We need a spring that opens a hand crimper after each squeeze. The datum is the hinge axis, x toward the hand, y toward the moving arm.

The hinge pin is 5.88 mm thick. The moving arm is a U with 9.0 mm between its walls; with the tool closed, the inside of its back lies at y = 22.5 mm from about x = 13 mm on, and its inner corners have a 2.25 mm radius. The fixed arm offers a 3.9 mm cross pin at (4.2, −16.4). Another 3.9 mm pin at (6.7, −5.8) must stay clear.

The arms swing 11°. Over the whole swing the spring should push with 2 to 8 N at the hand, 145 mm from the hinge. It has to last for 100 squeezes a day, in dust. Quantity: 50,000 a year.

A torsion spring round the hinge pin uses room that is otherwise empty and needs no anchorage of its own. It is coiled from 2 mm spring steel wire.

About 3.2 coils at 2.05 mm pitch stand 8.6 mm high between walls 9.0 mm apart. The mean coil diameter is 9.2 mm: the bore of 7.2 mm clears the hinge pin, and the outside, 5.6 mm from the axis, clears the pin at (6.7, −5.8) by 1.3 mm.

One straight leg bears on the cross pin and runs about 3 mm past it. The other reaches into the bend at the moving arm's back. Closing winds the coils tighter, the right way for a torsion spring.

With about 108 mm of working wire, the rate is 206,000 × 0.785 / 108 = 1,500 N·mm per radian. Over 11° this adds only 2 N at the hand, so most of the push comes from the preload coiled in; about 4 N when open is an estimate to be tested. It takes 4 × 145 = 580 N·mm, or 22° of winding. The model shows the spring in the tool with the arms 4° open, so wound by 22 + 7 = 29°: it must be coiled with its legs about 125° apart, not the 96° drawn.

The model, in FreeCAD:

```python
"""Opening spring, drawn wound, as it sits in the tool with the arms 4° open. Relaxed, its legs stand about 29° further apart."""

from math import asin, atan2, degrees, hypot
import FreeCAD as App
import Part
from FreeCAD import Vector

POSE = 4
PLAY = 0.1  # comes off the pins
PIN_D = 4
NOSE_RIVET = (4.2, -16.4)
WIRE, COIL_R, COIL_PITCH, LEG_ANGLE, LEG, FOOT_LEG = 2, 4.6, 2.05, 42.5, 26.2, 18.5
SHANK = PIN_D - PLAY
FOOT_ANGLE = degrees(atan2(NOSE_RIVET[1], NOSE_RIVET[0]) + asin((COIL_R + (SHANK + WIRE) / 2) / hypot(*NOSE_RIVET)))
COIL_ANGLE = 3 * 360 + 180 - (LEG_ANGLE + POSE - FOOT_ANGLE)
COIL_RISE = COIL_PITCH * COIL_ANGLE / 360


def turned(point, angle):
    """The point turned about the coil's axis."""
    return App.Rotation(Vector(0, 0, 1), angle).multVec(Vector(*point))


FOOT_END = turned((FOOT_LEG, -COIL_R, -COIL_RISE / 2), FOOT_ANGLE)
LEG_END = turned((LEG, COIL_R, COIL_RISE / 2), LEG_ANGLE + POSE)

helix = Part.makeHelix(COIL_PITCH, COIL_RISE, COIL_R, 0, True)
helix.Placement = App.Placement(Vector(0, 0, -COIL_RISE / 2), App.Rotation(Vector(0, 0, 1), FOOT_ANGLE - 90))
coil = helix.Edges[0]
coil_start = coil.valueAt(coil.FirstParameter)
coil_end = coil.valueAt(coil.LastParameter)
path = Part.Wire(
    [
        Part.makeLine(FOOT_END, coil_start),
        coil,
        Part.makeLine(coil_end, LEG_END),
    ]
)

profile = Part.Wire(Part.makeCircle(WIRE / 2, FOOT_END, coil_start - FOOT_END))
result = path.makePipeShell([profile], True, False)
Part.show(result)
```
